Hinge pin for a link in a truck's lifting gear. The link swings about 69° on it at every lift, some hundreds of times a day. Along the pin, from the inner face of the first support:
- 0 to 12 mm: inner lug, 25 mm hole, with an M6 × 25 lock screw coming in sideways at 6 mm. The screw reaches 11.5 mm into the pin.
- 49 to 64 mm: the link, with a composite bush of 25 mm bore.
- 82 to 94 mm: outer cheek, 25 mm hole, flush outside.

The pin goes in by hand from the inner side, where 120 mm can be cleared beyond the lug. A fitter must be able to draw it out again after years in service. The link loads it with up to 10 kN. Need: 1,000 a year.

With supports centred 82 mm apart and the link between them, 10 kN bends the pin with 194 N m. At 25 mm diameter that is about 127 MPa, and the bush sees 27. Strength is easy; wear is what ends a pin. So it is 42CrMo4, turned, induction-hardened and ground.

It is ground 0.05 mm under size to slide in by hand. The leading end has a 1 mm chamfer to find the bush and the far hole.

The pin is 110 mm long: 94 through the joint and 16 standing out at the inner end. That stub gives fingers or pliers a hold, and an M8 thread 10 mm deep in its face takes a puller if the pin has seized.

The M6 lock thread crosses the pin 22 mm from that end, in the middle of the lug, where there is almost no bending. It is 16 mm deep, so the screw can't bottom before it clamps.

CAD program (OpenSCAD, mm):

```openscad
// Link pin. z runs outward from its inner end, the one with the puller thread; the inner lug's face, from which the joint is measured, is at z = 16.

$fn = 96;

LUG = 12;
PITCH = [[6, 1], [8, 1.25]];
PLAY = 0.05;  // comes off every pin and spigot
PIN_D = 25;
LINK_LUG_X = 168;
CHEEK_X = 250;
// depths of the pin's M8 puller thread and M6 lock thread, and how far it stands out
PULLER = 10;
LOCK_DEPTH = 16;
PIN_GRIP = 16;

length = CHEEK_X + LUG - LINK_LUG_X + PIN_GRIP;
across_at = PIN_GRIP + LUG / 2;  // the cross hole's place from the end with the puller thread
eps = 0.01;

// A blind thread going up from the origin, with its core hole and the drill's point beyond it.
module tapped(d, depth) {
    pitch = lookup(d, PITCH);
    core = (d - pitch) / 2;
    drilled = depth + 3 * pitch;
    rotate_extrude()
        polygon([[0, -eps], [d / 2, -eps], [d / 2, depth], [core, depth],
                 [core, drilled], [0, drilled + core * tan(31)]]);
}

module pin(d, length) {
    r = (d - PLAY) / 2;
    rotate_extrude()
        polygon([[0, 0], [r - 0.5, 0], [r, 0.5], [r, length - 1], [r - 1, length], [0, length]]);
}

difference() {
    pin(PIN_D, length);
    tapped(8, PULLER);
    translate([PIN_D / 2, 0, across_at])
        rotate([0, -90, 0])
            tapped(6, LOCK_DEPTH);
}
```
